One side of a robot's bending wrist hangs on this hollow pivot, which is fixed in the forearm's cheek while the wrist turns round it. Distances run outward from the arm's middle plane: a 50 × 65 × 7 mm bearing at 42 to 49 mm, a 70 × 82 × 6 mm shaft seal at 52 to 58 mm, the cheek's 70 mm bore at 62 to 68 mm, and its outer face at 68 mm with six M4 threads on a 79 mm circle. A strain wave set works inside, with a turning cup 43 mm across that reaches from 37 to 64.9 mm and, round the cup's end, a fixed ring of 60 × 6.5 mm from 58.4 mm outward, held by twelve M3 on 54 mm; a cap with a 60 mm spigot closes the outside over a 66 mm bore O-ring at 72 mm. The joint peaks at 43 N m, the room is full of grease, the wrist must withstand dust and splashing water (IP54), and 3,000 pivots are needed a year.

This piece is bearing journal, seal track and gear seat at once, with a gear set inside. The cup needs a 45 mm bore, which leaves only 2.5 mm of wall under the 50 mm bearing. The seal's lip also rubs on it. Both point to steel, so it is turned from 42CrMo4 hollow bar and drilled.

One 69.95 mm land serves as seal track and as spigot in the cheek, so there is no extra step to seal or centre. A 54 mm shoulder locates the bearing.

The fixed ring sits in a 60 mm bore against a floor with twelve M3 threads, 6.3 mm deep. At 43 N m each screw's share is 43 / 0.027 / 12 = 133 N. The 87 mm flange is 4 mm thick; six M4 at 4 kN grip with 3.6 kN, against 43 / 0.0395 = 1.1 kN. Its outer face has the O-ring's groove.

The part in CadQuery (millimetres):

```python
"""J5 trunnion."""

import cadquery as cq

LEAD_IN = 0.4
EASY = 0.05  # play of a ring or spigot that slides in and is then clamped
GROOVE, GLAND = 2.5, 1.2  # width and closed height of the groove for a 1.5 O-ring
PITCH = {3: 0.5}
CLEAR = {4: 4.5}

CHEEK_PAD = 68
TRUNNION_CIRCLE = 79
EAR_BEARING = (50, 65, 7)
EAR_SEAL = (70, 82, 6)
EAR_FLOOR = 37
J5_BEARING_AT = 42
SPLINE_D = 60
SPLINE_CIRCLE = 54
CUP_D = 43
CUP_DEEP = 21.4

J5_SPLINE_AT = EAR_FLOOR + CUP_DEEP
TRUNNION_FACE = CHEEK_PAD + 4
CAP_RING = 66

bearing_r = (EAR_BEARING[0] - 0.02) / 2
bearing_end = J5_BEARING_AT + EAR_BEARING[2]
shoulder_r, shoulder_end = 54 / 2, 50
seal_r = (EAR_SEAL[0] - EASY) / 2
flange_r = 87 / 2
bore_r = (CUP_D + 2) / 2
spline_r = SPLINE_D / 2

# half section (radius, level), with the outer corners chamfered
outside = [
    (bearing_r - LEAD_IN, J5_BEARING_AT),
    (bearing_r, J5_BEARING_AT + LEAD_IN),
    (bearing_r, bearing_end),
    (shoulder_r - LEAD_IN, bearing_end),
    (shoulder_r, bearing_end + LEAD_IN),
    (shoulder_r, shoulder_end),
    (seal_r - LEAD_IN, shoulder_end),
    (seal_r, shoulder_end + LEAD_IN),
    (seal_r, CHEEK_PAD),
    (flange_r - LEAD_IN, CHEEK_PAD),
    (flange_r, CHEEK_PAD + LEAD_IN),
    (flange_r, TRUNNION_FACE - LEAD_IN),
    (flange_r - LEAD_IN, TRUNNION_FACE),
]
inside = [
    (spline_r + LEAD_IN, TRUNNION_FACE),
    (spline_r, TRUNNION_FACE - LEAD_IN),
    (spline_r, J5_SPLINE_AT),
    (bore_r + LEAD_IN, J5_SPLINE_AT),
    (bore_r, J5_SPLINE_AT - LEAD_IN),
    (bore_r, J5_BEARING_AT + LEAD_IN),
    (bore_r + LEAD_IN, J5_BEARING_AT),
]
trunnion = cq.Workplane("XZ").polyline(outside + inside).close().revolve(360, (0, 0), (0, 1))

# flange screws
flange_face = cq.Workplane("XY", origin=(0, 0, TRUNNION_FACE))
trunnion = trunnion.cut(
    flange_face.polarArray(TRUNNION_CIRCLE / 2, 0, 360, 6).circle(CLEAR[4] / 2).extrude(-5)
)

# circular spline screws
screw, depth = 3, 6.3
spline_screws = cq.Workplane("XY", origin=(0, 0, J5_SPLINE_AT)).polarArray(SPLINE_CIRCLE / 2, 0, 360, 12)
trunnion = trunnion.cut(spline_screws.circle(screw / 2).extrude(-depth))
trunnion = trunnion.cut(
    spline_screws.circle((screw - PITCH[screw]) / 2).extrude(-depth - 2 * PITCH[screw])
)

# O-ring groove
groove_r = (CAP_RING + 1.5) / 2
trunnion = trunnion.cut(
    flange_face.circle(groove_r + GROOVE / 2).circle(groove_r - GROOVE / 2).extrude(-GLAND)
)

result = trunnion
```
